Two mitre gears in a robot's wrist, whose cone points lie 120 mm apart on one axis, are joined by this shaft, which passes on 24 Nm rated and 60 Nm at peak at about 1,650 rpm, in grease. From the first cone point, each gear has a Ø20 H7 keyed bore from 24 to 45 mm (mirrored at the far end), with a shim pack of about 1 mm behind it, and two 20 × 47 × 14 angular contact bearings fill the 28 mm between the packs. Either gear has to be taken off and re-shimmed by hand without disturbing the bearings, and 500 shafts are made a year.

The bearings need a tight seat and the gears a loose one, on one nominal diameter. The shaft is turned from C45 bar and ground: Ø20 in the middle, and Ø19.96 from the shims outward, so gears and shims slide on by hand.

It is 70 mm long, from 25 to 95 mm, and so ends 1 mm inside each gear's front face. A washer and an M8 screw in each end therefore press on the gear, and clamp gear, shims and bearings together; no shoulder is needed.

Each end has a closed keyway 6 mm wide, 18 mm long and 3.5 mm deep. The weakest section is where it lies over the M8 thread. Counting only the ring between them, Ø13 over Ø8, 60 Nm gives about 160 MPa in shear. That is a harsh reckoning, as the rest of the section also carries.

CAD program (FreeCAD, mm):

```python
"""Cross shaft."""

import math
import FreeCAD as App
import Part
from FreeCAD import Vector

SIDE_SHAFT_Y = 120  # from the first cone point, at z = 0, to the second
PITCH = {8: 1.25}
DRILL_POINT = 118
KEY_20 = (6, 6, 18, 3.5, 2.8)  # width, height, length, sunk, proud


def revolved(profile):
    """A solid about z from corners (radius, height)."""
    points = [Vector(r, 0, z) for r, z in profile]
    face = Part.Face(Part.makePolygon(points + points[:1]))
    return face.revolve(Vector(0, 0, 0), Vector(0, 0, 1), 360)


def tap_drill(d):
    return {8: 6.8, 12: 10.2}.get(d, d - PITCH[d])


SLIP = 0.04
J6_D = 20
SHAFT_CHAMFER = 0.3


def keyways(d, places):
    """Closed keyways on the +x side of a shaft along z; a place is a key and the z of its middle."""
    slots = []
    for (width, height, length, sunk, proud), z in places:
        x, r, half = d / 2 - sunk, width / 2, (length - width) / 2
        a, b = Vector(x, -r, z - half), Vector(x, r, z - half)
        c, e = Vector(x, r, z + half), Vector(x, -r, z + half)
        slot = Part.Wire([
            Part.Arc(a, Vector(x, 0, z - length / 2), b).toShape(),
            Part.LineSegment(b, c).toShape(),
            Part.Arc(c, Vector(x, 0, z + length / 2), e).toShape(),
            Part.LineSegment(e, a).toShape(),
        ])
        slots.append(Part.Face(slot).extrude(Vector(d - x, 0, 0)))
    return slots


SMALL_MITRE_FRONT, SMALL_MITRE_KEY, SMALL_MITRE_BACK = 24, 35, 45
J6_SHIM = (J6_D, 26, 1)
J6_BEARING_AT = SMALL_MITRE_BACK + J6_SHIM[2]
SHAFT_END = SMALL_MITRE_FRONT + 1


def end_tap(d=8, depth=17):
    """A tapped hole down from z = 0, with its drilled core."""
    r, core, floor = d / 2, tap_drill(d) / 2, depth + 3 * PITCH[d]
    tip = floor + core / math.tan(math.radians(DRILL_POINT / 2))
    return revolved([(0, 1), (r, 1), (r, -depth), (core, -depth), (core, -floor), (0, -tip)])


SLIP_R, CROSS_END = (J6_D - SLIP) / 2, SIDE_SHAFT_Y - SHAFT_END
CROSS_SHAFT = [
    (0, SHAFT_END),
    (SLIP_R - SHAFT_CHAMFER, SHAFT_END),
    (SLIP_R, SHAFT_END + SHAFT_CHAMFER),
    (SLIP_R, J6_BEARING_AT),
    (J6_D / 2, J6_BEARING_AT + 1),
    (J6_D / 2, SIDE_SHAFT_Y - J6_BEARING_AT - 1),
    (SLIP_R, SIDE_SHAFT_Y - J6_BEARING_AT),
    (SLIP_R, CROSS_END - SHAFT_CHAMFER),
    (SLIP_R - SHAFT_CHAMFER, CROSS_END),
    (0, CROSS_END),
]
CROSS_KEYS = [(KEY_20, SMALL_MITRE_KEY), (KEY_20, SIDE_SHAFT_Y - SMALL_MITRE_KEY)]
CROSS_TAPS = [
    end_tap().rotated(Vector(0, 0, 0), Vector(1, 0, 0), 180).translated(Vector(0, 0, SHAFT_END)),
    end_tap().translated(Vector(0, 0, CROSS_END)),
]

result = revolved(CROSS_SHAFT)
for tool in CROSS_TAPS + keyways(J6_D, CROSS_KEYS):
    result = result.cut(tool)
Part.show(result)
```
